One shaft carries everything that turns in this 200 W motor. Datum is the mounting face, z toward the rear; the tip is at z −30.

- Customer's hub: 14 h6, key 5 × 5 × 20, M4 centre thread. The hub must stop before the pilot's face at z −3.
- Lip seal for a 15 h11 track: z −2.5 to 2.5.
- Front bearing, bore 15: z 6 to 17, put on from the tip.
- Rotor, put on from the rear: bronze ring, steel core and second ring, z 20.5 to 48.5, bore 17. The core, from z 23.5 to 45.5, has an inward tab 3 wide and 0.8 high.
- Rear bearing, bore 12: z 53.65 to 61.65.
- Encoder hub: bore 8, 6 deep, resting on the rear bearing's inner ring; M3 screw.

Loads: 245 N across the tip, 98 N along, 1.9 N m both ways, 6,000 rpm. Quantity: 60,000 a year.

Parts come on from both ends, so the diameters fall away from one collar, Ø19.5, between z 17 and 20.5. The front bearing stops on one side of it and the rotor on the other.

The side load bends the shaft most at the front bearing's middle: 245 N × 41.5 mm on Ø15 gives 31 MPa. Plain C45 is strong enough, but too soft for the seal: at 6,000 rpm the lip rubs at 4.7 m/s, which asks for a track of 55 HRC, and plain C45 stays below 25. So the land is induction-hardened to 55 HRC from z −3 to 3, ahead of grinding. The hard band ends 4 mm short of the keyway, where quenching could start a crack.

The shaft is turned from both ends, milled, hardened on the land, and ground between centres. With only a 90° countersink 0.2 mm wide at each thread, a 60° centre would ride on the thread's edge. So each end has a 60° cone, Ø6.7 at the M4 thread and Ø5.3 at the M3. Behind the cones, 12.7 mm of M4 thread and 5 mm of M3 remain.

The seal's land is 14.95 mm, within 15 h11, so the bearing slides over it without scratching it. Its square shoulder at z −4.5 stops the customer's hub 1.5 mm ahead of the pilot.

Both journals are j5, a transition fit that mostly comes out tight. The core seat is 17.03 mm, 0.03 over the bore. A 3.05 mm groove takes the tab and runs out at the rear, where the core comes on. The keyway is closed, 3 mm deep and 3 mm from the tip. Behind the rear journal a Ø7.98 stub with an M3 thread centres the encoder hub.

CAD program (CadQuery, mm):

```python
"""Shaft."""

from math import dist, radians, tan
import cadquery as cq

LEAD_IN = 0.4
FRONT_L = 17
SHELL_L = 40
REAR_T = 4.5
Z_SHELL = FRONT_L
Z_REAR = Z_SHELL + SHELL_L
Z_COVER = Z_REAR + REAR_T
PITCH = {2: 0.4, 2.5: 0.45, 3: 0.5, 4: 0.7}
FRONT_BEARING = (15, 35, 11, 21.4, 5.95)  # 6202, floating
REAR_BEARING = (12, 28, 8, 17.1, 4.76)  # 6001, fixed
Z_WAVE = 3.5
WAVE_H = 1.5
SPACER_T = 1
Z_SPACER = Z_WAVE + WAVE_H
Z_FRONT_BEARING = Z_SPACER + SPACER_T
BEARING_NIP = 0.15  # the fixed bearing stands proud of its seat, so that the retainer clamps even the narrowest one
Z_RETAINER = Z_COVER + BEARING_NIP
Z_REAR_BEARING = Z_RETAINER - REAR_BEARING[2]
STACK = 22
Z_STACK = 23.5
SHAFT_D, SHAFT_OUT = 14, 30
LAND_D, Z_LAND = 14.95, -4.5  # the seal's track, 15 h11 (ISO 6194), which the bearing passes without touching; its square shoulder stops a hub short of the pilot; induction-hardened to 55 HRC from z -3 to 3 before grinding
KEY_W, KEY_L, KEY_SEAT, KEY_BACK = 5, 20, 3, 3
KEYWAY_W = KEY_W - 0.03  # P9, for a key of h9
END_THREAD, END_DRILL, END_CENTRE = 15, 18, 6.7  # the last is the mouth of the cone for a grinding centre
JOURNAL_PRESS = 0.003  # j5
COLLAR_D, CORE_SEAT_D, CORE_PRESS, NECK_D = 19.5, 17, 0.03, 15
TAB_W, TAB_H, TAB_PLAY = 3, 0.8, 0.05  # each rotor sheet has a tab that runs in a groove of the shaft
STUB_D, STUB_PLAY, Z_STUB_END = 8, 0.02, 67
STUB_THREAD, STUB_DRILL, STUB_CENTRE = 7, 9, 5.3
BALANCE_T = 3
Z_ROTOR, ROTOR_L = Z_STACK - BALANCE_T, STACK + 2 * BALANCE_T


def lean(height, draft):
    """How far a wall with this draft moves over this height."""
    return height * tan(radians(draft))


def round_body(*points):
    """A round body from its (radius, z) outline."""
    return cq.Workplane("XZ").polyline(points).close().revolve(360, (0, 0), (0, 1))


def tapped_hole(d, thread, drill, mouth):
    """A blind tapped hole from z = 0 downward, with a 60 degree cone for a grinding centre and the drill's point."""
    core, cone = (d - PITCH[d]) / 2, lean((mouth - d) / 2, 60)
    return round_body((0, 0), (mouth / 2, 0), (d / 2, -cone), (d / 2, -thread), (core, -thread), (core, -drill), (0, -drill - lean(core, 20)))


def upright(y=0):
    """A workplane facing up; its x runs along the shaft, its y across."""
    return cq.Workplane("ZX", origin=(0, y, 0))


SHAFT_STEPS = [
    (SHAFT_D - 0.005, Z_LAND),
    (LAND_D, Z_FRONT_BEARING - 2),
    (FRONT_BEARING[0] + JOURNAL_PRESS, Z_FRONT_BEARING + FRONT_BEARING[2]),
    (COLLAR_D, Z_ROTOR),
    (CORE_SEAT_D + CORE_PRESS, Z_ROTOR + ROTOR_L),
    (NECK_D, Z_REAR_BEARING),
    (REAR_BEARING[0] + JOURNAL_PRESS, Z_COVER - 0.3),
    (STUB_D - STUB_PLAY, Z_STUB_END),
]
Z_KEY = KEY_BACK + KEY_L / 2 - SHAFT_OUT
GROOVE_W, GROOVE_FLOOR = TAB_W + TAB_PLAY, CORE_SEAT_D / 2 - TAB_H - 2 * TAB_PLAY
GROOVE_ENDS = (Z_STACK, Z_ROTOR + ROTOR_L + 1)  # it runs out at the rear


def shaft_outline():
    """(radius, z) along the shaft; each step has a lead-in on the side from which its parts come."""
    entries = [(0.5, 0.5), (0.1, 0.1), ((SHAFT_STEPS[2][0] - LAND_D) / 2, 1), (0, 0)]  # across and along, up to the collar
    points, start = [], -SHAFT_OUT
    for k, (d, end) in enumerate(SHAFT_STEPS):
        r = d / 2
        if k < len(entries):
            points += [(r - entries[k][0], start), (r, start + entries[k][1]), (r, end)]
        else:
            points += [(r, start), (r, end - LEAD_IN), (r - LEAD_IN, end)]
        start = end
    return [p for p, q in zip(points, points[1:] + [None]) if q is None or dist(p, q) > 0.001]


keyway = (
    upright(SHAFT_D / 2 - KEY_SEAT)
    .center(Z_KEY, 0)
    .slot2D(KEY_L, KEYWAY_W)
    .extrude(KEY_W)
)
groove = (
    upright(GROOVE_FLOOR)
    .center(sum(GROOVE_ENDS) / 2, 0)
    .slot2D(GROOVE_ENDS[1] - GROOVE_ENDS[0] + GROOVE_W, GROOVE_W)
    .extrude(2 * TAB_H)
)
end_hole = (
    tapped_hole(4, END_THREAD, END_DRILL, END_CENTRE)
    .rotate((0, 0, 0), (1, 0, 0), 180)
    .translate((0, 0, -SHAFT_OUT))
)
stub_hole = tapped_hole(3, STUB_THREAD, STUB_DRILL, STUB_CENTRE).translate((0, 0, Z_STUB_END))

result = (
    round_body((0, -SHAFT_OUT), *shaft_outline(), (0, Z_STUB_END))
    .cut(keyway)
    .cut(groove)
    .cut(end_hole)
    .cut(stub_hole)
)
```
